This body sits on a robot's wrist pivot and holds the drive that flips the wafer hand. 200 a year. Datum: pivot axis, underside z 0, hand toward +y.
- Hub: 50 mm diameter, top at z 2, six M3 on 43.5 mm, 3 mm dowel at y 21.75; cables through 34 mm
- Dust rib below: 55–59 mm diameter, up to z 1, untouched
- Flip spindle: axis z 58, 38 mm diameter, flange seat at y 72, four M3 on 46 mm
- Two 5 mm stop pins, 30 mm from that axis, at 20° and 170°; 5 N m
- Gear bracket: floor at z 17, M4 at x 19.75 and 70.25, y −15
- Cable guide: M3 at (±20.8, 12) on that floor
- Earth lead: M4 at (−36, 28) on that floor, its lug on bare metal
- Wiring box at x −53: M4 at y −13 and −26, z 39; 12 mm port at y −18, z 56
- Flip belt at y −27.5, to be reached from behind
- Room: x −53 to 100, z up to 95, upper right corner cut off by 15 mm

Hub seat and spindle bore must stay square to each other, so both are cut in one block of 6061, open at the top. The walls are 6 mm; the front wall is 8 mm, because it carries the spindle and the stop pins. At a 30 mm lever, 5 N m puts 167 N on a pin.

Corners of 8.5 mm radius let a 16 mm cutter reach 72 mm down to the floor. The right wall is 21 mm thick for a reason: the 15 mm corner chamfer reaches in to x 84 at the rim, and a 6 mm wall would be cut open there.

The foot adds 11 mm under the floor round the hub. It takes the 2 mm deep hub seat and a groove that leaves the dust rib 1 mm of air all round. A rear window, 97 × 40 mm, opens onto the belt, and another in the right side reaches the drive. The housing is tumbled and painted, with the hub seat, the spindle bore and its 54 mm flange seat, the reamed holes, the threads and the inside floor masked. Paint 0.05 mm thick would take 0.1 mm off a bore, and hub and spindle have only 0.04 mm of play; on the floor it would insulate the earth lug.

The model, in FreeCAD:

```python
"""Wrist housing."""

import math
import FreeCAD as App
import Part
from FreeCAD import Vector


def polar(r, angle):
    return r * math.cos(math.radians(angle)), r * math.sin(math.radians(angle))


def bolt_circle(d, count, start=0):
    return [polar(d / 2, start + 360 * k / count) for k in range(count)]


def pair(x, y):
    return [(x, y), (-x, y)]


def corners(x, y, about=(0, 0)):
    return [(about[0] + u, about[1] + v) for u, v in pair(x, y) + pair(x, -y)]


PITCH = {2: 0.4, 3: 0.5, 4: 0.7, 5: 0.8, 6: 1, 8: 1.25, 12: 1.5}
TAP_DRILL = {2: 1.6, 3: 2.5, 4: 3.3, 5: 4.2, 6: 5, 8: 6.8, 12: 10.5}
CLEARANCE = {2: 2.4, 3: 3.4, 4: 4.5, 5: 5.5, 6: 6.6, 8: 9}
LEAD_IN = 0.5
PRESS = 0.02
DRILL_POINT = 118
RECESS = 2
LINK_GAP = 4
HUB_D = 50
HUB_LIP_D = 34
HUB_CIRCLE = 43.5
HUB_HOLES, HUB_DOWEL = bolt_circle(HUB_CIRCLE, 6), (0, HUB_CIRCLE / 2)
LABYRINTH = (55, 59, 5)
LABYRINTH_GAP = 1
CUP_SCREWS = [polar(24, a) for a in (30, 150)]
WRIST_X, WRIST_BACK, WRIST_TOP, WRIST_CHAMFER, FOOT_RIGHT, WRIST_FOOT_T, PLATE_T = (-53, 97), -49, 91, 15, 33, 11, 2
WRIST_FRONT, FOOT_FRONT, WRIST_WALL, FRONT_WALL, CAVITY_RIGHT, FLIP_Z = 72, 45, 6, 8, 76, 58
WRIST_FLOOR, WRIST_RIM = WRIST_FOOT_T + WRIST_WALL, WRIST_TOP - PLATE_T
WRIST_LID_SCREWS = [(x, y) for x in (-50, 79) for y in (-30, 12, 54)]
BELT_COVER_SCREWS = [(81, 37), (81, 84), (-30.5, 37), (-30.5, 84)]
BELT_WINDOW, SIDE_WINDOW = (-27, 70, 38, 78), (-30, 50, 27, 51)
SIDE_COVER_SCREWS = corners(44, 12, (10, 39))
JUNCTION_BOLTS = [(-13, 39), (-26, 39)]
JUNCTION_PORT = (-18, 56)
PORT_D = 12
WRIST_EARTH = (-36, 28)
FLIP_MOTOR_X = 45
GEAR_FACE = -10
MOUNT_T = 10
MOUNT_PITCH = 50.5
MOUNT_SCREWS = [(FLIP_MOTOR_X + s * MOUNT_PITCH / 2, GEAR_FACE - MOUNT_T / 2) for s in (-1, 1)]
CARTRIDGE_D = 38
CARTRIDGE_HOLES = bolt_circle(46, 4, 45)
FLIP_STOP_R = 30
FLIP_STOPS = [polar(FLIP_STOP_R, 20), polar(FLIP_STOP_R, 170)]


def facing(point, normal):
    return App.Placement(Vector(*point), App.Rotation(Vector(0, 0, 1), Vector(*normal)))


def on_top(points, z=0):
    return [facing((x, y, z), (0, 0, 1)) for x, y in points]


def beneath(points, z=0):
    return [App.Placement(Vector(x, y, z), App.Rotation(Vector(1, 0, 0), 180)) for x, y in points]


def toward_viewer(points, y):
    return [facing((x, y, z), (0, -1, 0)) for x, z in points]


def on_side(points, x, way):
    return [facing((x, y, z), (way, 0, 0)) for y, z in points]


def block(x0, x1, y0, y1, z0, z1):
    return Part.makeBox(x1 - x0, y1 - y0, z1 - z0, Vector(x0, y0, z0))


def rounded(box, radius, axis):
    """A box with its edges along the axis rounded."""
    edges = [e for e in box.Edges if abs(e.tangentAt(e.FirstParameter).dot(axis)) > 0.99]
    return box.makeFillet(radius, edges)


def hole(places, *steps):
    """The tools for a hole through (diameter, depth) steps at each place."""
    outline = [(0, 0, 0.3), (steps[0][0] / 2, 0, 0.3), *[(d / 2, 0, -depth) for d, depth in steps]]
    if steps[-1][0]:
        outline.append((0, 0, -steps[-1][1]))
    profile = Part.Face(Part.makePolygon([Vector(*p) for p in outline + outline[:1]]))
    tool = profile.revolve(Vector(0, 0, 0), Vector(0, 0, 1), 360)
    return [tool.transformed(place.toMatrix()) for place in places]


def drill_end(d, depth):
    return (d, depth), (0, depth + d / 2 / math.tan(math.radians(DRILL_POINT / 2)))


def drilled(places, d, depth):
    return hole(places, (d, 0), (d, depth))


def tapped(places, m, depth):
    return hole(places, (m, 0), (m, depth), (TAP_DRILL[m], depth), *drill_end(TAP_DRILL[m], depth + 2 * PITCH[m]))


def tapped_through(places, m, depth):
    return drilled(places, m, depth)


def clearance(places, m, depth):
    return drilled(places, CLEARANCE[m], depth)


def reamed(places, d, depth):
    return hole(places, (d + 0.6, 0), (d, 0.3), (d, depth))


def seat(places, d, depth):
    """An H7 bore with its lead-in."""
    return hole(places, (d + 2 * LEAD_IN, 0), (d, LEAD_IN), (d, depth))


def labyrinth_groove():
    depth = LABYRINTH[2] + LABYRINTH_GAP - LINK_GAP
    outer = Part.makeCylinder(LABYRINTH[1] / 2 + LABYRINTH_GAP, depth)
    return outer.cut(Part.makeCylinder(LABYRINTH[0] / 2 - LABYRINTH_GAP, depth))


def wrist_outline(x0, x1, z0, z1):
    """The wrist seen from behind, with its chamfered corner."""
    slope = WRIST_X[1] + WRIST_TOP - WRIST_CHAMFER
    points = [(x0, z0), (x1, z0), (x1, slope - x1), (slope - z1, z1), (x0, z1), (x0, z0)]
    return Part.Face(Part.makePolygon([Vector(x, WRIST_BACK, z) for x, z in points]))


def make_wrist_housing():
    left, right = WRIST_X
    front = [facing((x, WRIST_FRONT, FLIP_Z + z), (0, 1, 0)) for x, z in [(0, 0), *CARTRIDGE_HOLES, *FLIP_STOPS]]
    housing = wrist_outline(left, right, WRIST_FOOT_T, WRIST_RIM).extrude(Vector(0, WRIST_FRONT - WRIST_BACK, 0))
    housing = housing.fuse(block(left, FOOT_RIGHT, WRIST_BACK, FOOT_FRONT, 0, WRIST_FOOT_T)).removeSplitter()

    cavity = block(left + WRIST_WALL, CAVITY_RIGHT, WRIST_BACK + WRIST_WALL, WRIST_FRONT - FRONT_WALL,
                   WRIST_FLOOR, WRIST_FLOOR + WRIST_TOP)
    x0, x1, z0, z1 = BELT_WINDOW
    belt_window = block(x0, x1, WRIST_BACK, WRIST_BACK + WRIST_WALL + 1, z0, z1)
    side_window = block(CAVITY_RIGHT - 1, right, *SIDE_WINDOW)

    cuts = [
        rounded(cavity, 8.5, Vector(0, 0, 1)),
        rounded(belt_window, 6.5, Vector(0, 1, 0)),
        rounded(side_window, 6.5, Vector(1, 0, 0)),
        *seat(beneath([(0, 0)]), HUB_D, RECESS),
        Part.makeCylinder(HUB_LIP_D / 2, WRIST_FLOOR),
        *clearance(on_top(HUB_HOLES, WRIST_FLOOR), 3, WRIST_FLOOR),
        *reamed(beneath([HUB_DOWEL], RECESS), 3, WRIST_FLOOR - RECESS),
        labyrinth_groove(),
        *tapped(on_top(MOUNT_SCREWS[:1], WRIST_FLOOR), 4, 9),
        *tapped(on_top([WRIST_EARTH], WRIST_FLOOR), 4, 10),
        *tapped(on_top(CUP_SCREWS, WRIST_FLOOR), 3, 7),
        *tapped_through(on_top(MOUNT_SCREWS[1:], WRIST_FLOOR), 4, WRIST_WALL),
        *tapped(on_top(WRIST_LID_SCREWS, WRIST_RIM), 3, 7),
        *seat(front[:1], CARTRIDGE_D, FRONT_WALL),
        *tapped_through(front[1:5], 3, FRONT_WALL),
        *reamed(front[5:], 5 - PRESS, FRONT_WALL),
        *tapped(toward_viewer(BELT_COVER_SCREWS[:2], WRIST_BACK), 3, 7),
        *tapped_through(toward_viewer(BELT_COVER_SCREWS[2:], WRIST_BACK), 3, WRIST_WALL),
        *tapped(on_side(SIDE_COVER_SCREWS, right, 1), 3, 7),
        *clearance(on_side(JUNCTION_BOLTS, left, -1), 4, WRIST_WALL),
        *drilled(on_side([JUNCTION_PORT], left, -1), PORT_D, WRIST_WALL),
    ]
    for tool in cuts:
        housing = housing.cut(tool)
    return housing.removeSplitter()


result = make_wrist_housing()
Part.show(result)
```
